Design the short duct between a vacuum chamber's body and its pump flange. Fifty are needed a year.

- Datum: the body's axis. The duct runs square to it.
- Body: 6061-T6 tube, 156 mm outside, 5 wall, with a round opening of 100 centred on the duct. The duct rests on the outside of the body and may not enter the opening.
- Pump flange, 6061-T6: socket 102.0 in diameter and 3 deep, floor 171 from the datum. Its bore is 95.25, flared to 100 at the socket floor.
- Both joints are closed from the vacuum side, with no crevice left there.
- The duct carries the whole chamber: up to 190 N m of bending at the flange end, plus full vacuum.
- It is baked at 150 °C and must give off very little gas.

A stock tube of 101.6 x 3.175 in 6061-T6 suits both neighbours: it enters the socket with 0.2 mm of play a side, and its bore runs flush with the flange's.

The body end is milled to a 78 mm radius, so the tube sits on the body all round and sets its own reach. The saddle's tips come to 59.2 mm from the datum, which makes the piece 111.8 mm long overall and 93 at its shortest. Over the 100 mm opening, the outer 0.8 mm of the wall rests on the body and the inner 2.4 mm is open to the seam.

The flange end is turned square with the same 0.8 mm land, then bevelled over 4 mm to the bore to give the torch a groove.

If the inside seam carries all the bending at the flange, its ring of 100 over 95.25 sees 190 N m / 17,400 mm³, about 11 MPa. That leaves ample room for metal softened by welding.

The model, in FreeCAD:

```python
"""Pump tube."""

import FreeCAD as App
import Part
from FreeCAD import Vector

CF160 = dict(tube=156)
CF100 = dict(thick=20, tube=101.6, wall=3.175, socket=3)
LAND = 0.8              # of a tube's end, on which it seats; the inside seam takes the rest of the wall
BEVEL = 4               # length of the weld bevel in a tube's flange end
PUMP_REACH = 188        # body's axis to the CF100 pump flange's sealing face, on which the chamber stands
MAIN_R = CF160["tube"] / 2


def bore_r(cf):
    return cf["tube"] / 2 - cf["wall"]


def groove_r(cf):
    """Root of the weld grooves at both ends of a tube."""
    return cf["tube"] / 2 - LAND


def seat_z(cf):
    """Floor of the tube socket. Flanges have their sealing face at z = 0, looking toward +z."""
    return cf["socket"] - cf["thick"]


PUMP_END = PUMP_REACH + seat_z(CF100)
cf = CF100
end = PUMP_END

r, bore = cf["tube"] / 2, bore_r(cf)
profile = Part.makePolygon([
    Vector(bore, 0, 0),
    Vector(r, 0, 0),
    Vector(r, 0, end),
    Vector(groove_r(cf), 0, end),
    Vector(bore, 0, end - BEVEL),
    Vector(bore, 0, 0),
])
tube = Part.Face(profile).revolve(Vector(0, 0, 0), Vector(0, 0, 1), 360)

main = Part.makeCylinder(MAIN_R, 2 * cf["tube"], Vector(0, 0, -cf["tube"]))
main.rotate(Vector(0, 0, 0), Vector(1, 0, 0), 90)
tube = tube.cut(main)

result = tube
Part.show(result)
```
